This arm trails behind a floor scrubber's frame, carries the squeegee and lifts it for transport. From its pivot, a 12 mm shaft between lugs 128.6 apart, the squeegee's swivel is 255 behind, where a 6 mm yoke, 104 wide there and 76 wide where it leaves the arm at the rear, lies on a 2 mm washer with its underside 18 below the pivot; the yoke is held by an M8 shoulder screw, must swing about 11 degrees each way and no more, and is centred by two springs anchored 186 behind the pivot and 42 either side. A 12 mm lift pin, 325 behind and 67 above, rises 45 with up to 2,700 N and drops 15, after which the squeegee must follow the floor freely; it works in dirty water, 600 a year.

A U-shaped channel gives a flat bed for the yoke and two side walls for pivot and lift pin from one blank: 4 mm S235, laser cut, bent and powder coated.

- It is 127 wide outside, which leaves 0.8 to each lug. The 119 inside lets the yoke swing until it meets the walls at about 11 degrees, so no separate stop is needed.
- The web is tapped M8 for the swivel screw and has 6.6 holes for the spring posts.
- The walls are 42 high at the pivot, fall to 34 and rise to 112 only at the lift pin.
- There, a window 29 x 78 in each wall lets the pin lift by the upper edge and then drop clear, so the arm floats. The 15 mm strip above the window takes 1,350 N: 1,350 x 29 / 4 / 150 mm³ = 65 MPa, against 235 at yield.

CAD program (CadQuery, mm):

```python
"""Squeegee arm. The origin is on the floor under the middle of the machine's drive axle, with y to the rear and z up; the pivot is at ARM_PIVOT (y, z)."""

import cadquery as cq

SIDES = (1, -1)
PLATE = 4
SHAFT_D = 12
ARM_PIVOT = (335, 108)
ARM_X = 63.5
ARM_Z = 84
ARM_END = 694
SWIVEL_Y = 590
SPRING_X = 42
CENTRING_SPRING = (15, 2.2, 75)
SPRING_Y = SWIVEL_Y + 3 - CENTRING_SPRING[2], SWIVEL_Y + 3  # the hooks go round the far sides of the posts
ARM_POST_Y = SPRING_Y[0] + 3
LIFTER_Y = 660
LIFTER_PIN_Z = 175


def box(x0, x1, y0, y1, z0, z1):
    """A block between two corners."""
    return cq.Workplane("XY").box(x1 - x0, y1 - y0, z1 - z0, centered=False).translate((x0, y0, z0))


y, z = ARM_PIVOT
top = LIFTER_PIN_Z + 21

# a bent sheet, with inside radii of 1.5 t
channel = box(-ARM_X, ARM_X, y - 22, ARM_END, ARM_Z, top).edges("|Y and <Z").fillet(2.5 * PLATE)
inside = (
    box(-ARM_X + PLATE, ARM_X - PLATE, y - 23, ARM_END + 1, ARM_Z + PLATE, top + 1)
    .edges("|Y and <Z")
    .fillet(1.5 * PLATE)
)

above = (
    cq.Workplane("YZ", origin=(-80, 0, 0))
    .polyline([(0, z + 18), (y + 40, z + 18), (LIFTER_Y - 22, z + 10), (LIFTER_Y - 18, top + 1), (0, top + 1)])
    .close()
    .extrude(160)
    .edges(cq.selectors.NearestToPointSelector((0, LIFTER_Y - 22, z + 10)))
    .fillet(6)
)

# the squeegee floats in this window
window = (
    box(-80, 80, LIFTER_Y - 9, LIFTER_Y + 20, LIFTER_PIN_Z - 72, LIFTER_PIN_Z + SHAFT_D / 2)
    .edges("|X")
    .fillet(3)
)

pivot = cq.Workplane("YZ", origin=(-80, y, z)).circle((SHAFT_D + 0.2) / 2).extrude(160)
swivel = cq.Workplane("XY", origin=(0, SWIVEL_Y, ARM_Z - 1)).circle(8 / 2).extrude(PLATE + 2)
posts = (
    cq.Workplane("XY", origin=(0, ARM_POST_Y, ARM_Z - 1))
    .pushPoints([(s * SPRING_X, 0) for s in SIDES])
    .circle(6.6 / 2)
    .extrude(PLATE + 2)
)

result = channel.cut(inside).cut(above).cut(window).cut(pivot).cut(swivel).cut(posts)
```
